Five cables and an air hose leave a robot's upper arm side by side and hang in a swinging loop to the wrist. A rubber block with six holes grips them where the loop begins. Needed: the piece that presses this block against the arm's underside and holds it there.

- Block: 80 wide, 20 high, 12 long in the cables' direction. A tongue, 24 wide and 12 long, stands 3 out of its outer face.
- The block must be squeezed by 1 mm in height to grip.
- Arm: a flat aluminium pad, 116 across the cables and 22 along them, with two blind M5 threads, 10 deep and 100 apart across the cables.
- The loop tugs along the cables with up to 100 N, many times a minute; the block mustn't creep.
- Fitters remove it to replace a cable.
- Dust, splashes. 200 a year.

A strip bent like a hat does this with four folds, so it is laser-cut from 2 mm DC01 and folded on a brake, then painted against splashes.

Inside it is 80 wide and 19 high. The feet bottom on the pad just when the 20 mm block has given its 1 mm, so the grip doesn't depend on how hard the screws are tightened. A slot of 24.4 × 12.2 in the crown takes the block's tongue. The tug then goes from rubber to steel edge, and friction alone needn't hold it.

The slot is as long as the block, so the strip alone would press nothing in the middle 24 of its 80 mm. Two of the six holes lie there, and their cables would barely be gripped. So a 2 mm plate, 60 × 20, is spot-welded over the slot's outer side before painting. It laps the crown by 17.8 at each end, which is room for one spot.

Under the plate the block has 21 of height. With its tongue of 3 it is 23 high there and would be squeezed by 2 mm, so the block's designer is asked for a tongue 2 high: 22 in 21 gives the same 1 mm as elsewhere. Such a tongue still fills the slot's depth, so the steel edge takes the tug as before.

The strip is 20 wide, which covers the block's 12 with 4 to spare on each side and stays on the 22 mm pad. The feet reach 56 from the middle and have one M5 hole each, 100 apart, so two screws free the cables.

CAD program (CadQuery, mm):

```python
"""Harness saddle. Its feet stand on y = 0, its crown looks toward +Y, away from the arm's underside, and the cables run along Z."""

import cadquery as cq

CLEARANCE = {3: 3.4, 4: 4.5, 5: 5.5, 6: 6.6, 8: 9, 10: 11, 12: 13.5, 16: 17.5, 20: 23}

SQUEEZE = 1                      # the block gives so much in height
SADDLE_SCREWS = [(0, -50), (0, 50)]
SHEET = 2
BEND_RADIUS = 2
GROMMET = 12
SADDLE_BLOCK = (80, 20)          # the saddle squeezes it onto the cables
SADDLE_TONGUE = (24, 2)          # it stands in the saddle's slot, as high as that is deep, and takes the cables' pull


def rounded_plate(length, width, r, y):
    """A plate of sheet thickness that lies on that height, with its corners rounded."""
    return (
        cq.Workplane("XY", origin=(0, y, 0))
        .box(length, SHEET, width, centered=(True, False, True))
        .edges("|Y")
        .fillet(r)
    )


SADDLE_WIDTH, SADDLE_FOOT, SADDLE_SIDE, SADDLE_TOP = 20, 56, SADDLE_BLOCK[0] / 2 + SHEET, SADDLE_BLOCK[1] - SQUEEZE + SHEET
SADDLE_SLOT = rounded_plate(SADDLE_TONGUE[0] + 0.4, GROMMET + 0.2, 0.4, SADDLE_TOP - SHEET)
SADDLE_PLATE = rounded_plate(60, SADDLE_WIDTH, 2, SADDLE_TOP)      # spot-welded over the slot, one spot at each end; it squeezes the block's middle through the tongue


def at_bend(edge):
    return abs(edge.Center().x) < SADDLE_FOOT - 1


def inside_bend(edge):
    return at_bend(edge) and SHEET / 2 < edge.Center().y < SADDLE_TOP - SHEET / 2


def outside_bend(edge):
    return at_bend(edge) and not inside_bend(edge)


half = [
    (SADDLE_SIDE - SHEET, SADDLE_TOP - SHEET),
    (SADDLE_SIDE - SHEET, 0),
    (SADDLE_FOOT, 0),
    (SADDLE_FOOT, SHEET),
    (SADDLE_SIDE, SHEET),
    (SADDLE_SIDE, SADDLE_TOP),
]
saddle = (
    cq.Workplane("XY")
    .polyline([*half, *[(-x, y) for x, y in half[::-1]]])
    .close()
    .extrude(SADDLE_WIDTH / 2, both=True)
)
saddle = saddle.edges("|Z").filter(inside_bend).fillet(BEND_RADIUS)
saddle = saddle.edges("|Z").filter(outside_bend).fillet(BEND_RADIUS + SHEET)

saddle = saddle.cut(SADDLE_SLOT).union(SADDLE_PLATE)

# screw holes
saddle = (
    saddle.copyWorkplane(cq.Workplane("XZ"))
    .pushPoints([spot[::-1] for spot in SADDLE_SCREWS])
    .hole(CLEARANCE[5], SHEET + 1)
)

result = saddle
```
